This plate closes the foot of a moving stage in a lifting column. It carries the servo, a turning screw and a turning nut, which a belt links underneath. Positions are x, y from the column's axis.

- Stage on top: 146 mm square, corners bevelled 8 mm, M8 threads at (±63.5, ±63.5). Ring dowels, 10 mm outside and 8 long, sit half in each part round the screws at (63.5, 63.5) and (-63.5, -63.5).
- Servo on top at (-24, 0): pilot Ø50 x 3.5, four M5 on Ø70 at 45°. It must shift 0.8 mm each way to tension the belt.
- Screw at (33, 27): bearing Ø35 x 16, pressed down by the load.
- Nut at (33, -27): bearing Ø47 x 13, pressed up.
- Both thrusts together: 7,100 N rated, 10,600 N at the servo's peak. On the way down the friction of the stages' slide pads can outweigh the weight and turn the thrust round: by 550 N in all with greased pads, 2,450 N with dry ones.
- Pulleys start 7 mm below the plate.
- It travels inside a 167 mm square bore. Three inductive sensors reach in through the wall at +x, to 1 mm from the plate's side, and switch as its lower edge passes.
- 300 a year.

The two loads point opposite ways, so each bearing seat opens away from its load. The screw's bearing drops in from above and rests on a 4 mm floor; the nut's goes in from below, under 7 mm. The 16 mm bearing plus its floor sets the thickness at 20 mm. Even if one bearing took all 10,600 N, the shear round that floor is 10,600 / (π x 35 x 4) = 24 MPa, so 6061 is ample.

Two M4 screws with washers beside each bearing keep it in, and together with the tight seat they hold it when the thrust turns round. Even if one bearing took all 2,450 N, that is 1,225 N a washer and, with the washer's lever, about twice as much in the screw; an M4 of class 10.9 bears 7,300 N. The washers are the weak spot. They are 12 mm across and 1.6 thick, and the bearing presses 1.7 mm outside the screw's head, at whose edge the washer is 9.7 mm wide: 6 x 1,225 x 1.7 / (9.7 x 1.6²) = 500 MPa. Plain steel would bend if the seat let go, so the washers must be hardened to 300 HV, which bears about 700 MPa. Below, the screws stand 5.6 mm proud and clear the pulleys.

The servo's pilot recess is 51.6 mm and its screw holes 6.6 mm, which gives the 0.8 mm shift. Its screw heads are sunk 8 mm from below.

The plate is milled from both sides, with the bearing seats bored 0.02 mm tight. Its outline follows the stage, so it clears the bore by 10.5 mm all round, and the sensors by 1 mm.

The part in CadQuery (millimetres):

```python
"""Drive plate."""

import cadquery as cq

TIGHT = 0.02
PITCH = {2.5: 0.45, 3: 0.5, 4: 0.7, 5: 0.8, 6: 1, 8: 1.25, 10: 1.5, 12: 1.75, 24: 3}
CLEARANCE = {2.5: 2.9, 3: 3.4, 4: 4.5, 5: 5.5, 6: 6.6, 8: 9, 10: 11, 12: 13.5}
CAP_HEAD = {2.5: 4.5, 3: 5.5, 4: 7, 5: 8.5, 6: 10, 8: 13, 10: 16, 12: 18}  # ISO 4762
MIDDLE_W = 146
MIDDLE_BEVEL = 8
MIDDLE_PORT = 63.5
RING_DOWELS = {8: (8.5, 10), 10: (10.5, 12)}
RING_DOWEL_SEAT = 4.5
DRIVE_PLATE_T = 20
SERVO_AT, LOWER_SCREW_AT, UPPER_SCREW_AT = (-24, 0), (33, -27), (33, 27)
SERVO_PILOT = 50
SERVO_PCD = 70
SERVO_FLOAT = 0.8  # each way, to tension the belt
NUT_BEARING, SCREW_BEARING = (30, 47, 13), (15, 35, 16)
KEEPER = (4, 10)
PULLEY_D = 43.4


def face(above, at=(0, 0)):
    """A workplane on the top or the bottom of the plate; z is up on both."""
    return cq.Workplane("XY", origin=(*at, DRIVE_PLATE_T if above else 0))


def drill(body, places, above, *steps):
    """Cut each step, a diameter and a depth, into the plate at all the places."""
    for d, depth in steps:
        body = body.cut(places.circle(d / 2).extrude(-depth if above else depth))
    return body


def tapped(thread, depth):
    """The thread, then its deeper tapping drill."""
    pitch = PITCH[thread]
    return (thread, depth), (round((thread - pitch) * 10) / 10, depth + 2.5 * pitch)


plate = (
    cq.Workplane("XY")
    .box(MIDDLE_W, MIDDLE_W, DRIVE_PLATE_T, centered=(True, True, False))
    .edges("|Z")
    .chamfer(MIDDLE_BEVEL)
)

# the servo's pilot and the two bearings, each with its through bore
for at, d, depth, above, bore in (
    (SERVO_AT, SERVO_PILOT + 2 * SERVO_FLOAT, 4, True, PULLEY_D - 7),
    (UPPER_SCREW_AT, SCREW_BEARING[1] - TIGHT, SCREW_BEARING[2], True, SCREW_BEARING[1] - 5),
    (LOWER_SCREW_AT, NUT_BEARING[1] - TIGHT, NUT_BEARING[2], False, NUT_BEARING[1] - 5),
):
    plate = drill(plate, face(above, at), above, (d, depth), (bore, DRIVE_PLATE_T))

# corner screws
plate = drill(
    plate,
    face(True).rarray(2 * MIDDLE_PORT, 2 * MIDDLE_PORT, 2, 2),
    True,
    (CLEARANCE[8], DRIVE_PLATE_T),
)

# servo screws, counterbored from below
plate = drill(
    plate,
    face(False, SERVO_AT).polarArray(SERVO_PCD / 2, 45, 360, 4),
    False,
    (5 + 2 * SERVO_FLOAT, DRIVE_PLATE_T),
    (CAP_HEAD[5] + 2, 8),
)

# reamed seats for the ring dowels
dowel_d = RING_DOWELS[8][1] - TIGHT
plate = drill(
    plate,
    face(True).pushPoints([(MIDDLE_PORT, MIDDLE_PORT), (-MIDDLE_PORT, -MIDDLE_PORT)]),
    True,
    (dowel_d, RING_DOWEL_SEAT),
    (dowel_d - 0.2, RING_DOWEL_SEAT + 1),
)

# keeper screws beside the bearings
for at, d, angle, above in (
    (UPPER_SCREW_AT, SCREW_BEARING[1], -45, True),
    (LOWER_SCREW_AT, NUT_BEARING[1], 45, False),
):
    plate = drill(
        plate,
        face(above, at).polarArray((d + 9) / 2, angle, 360, 2),
        above,
        *tapped(KEEPER[0], KEEPER[1] + 1),
    )

result = plate
```
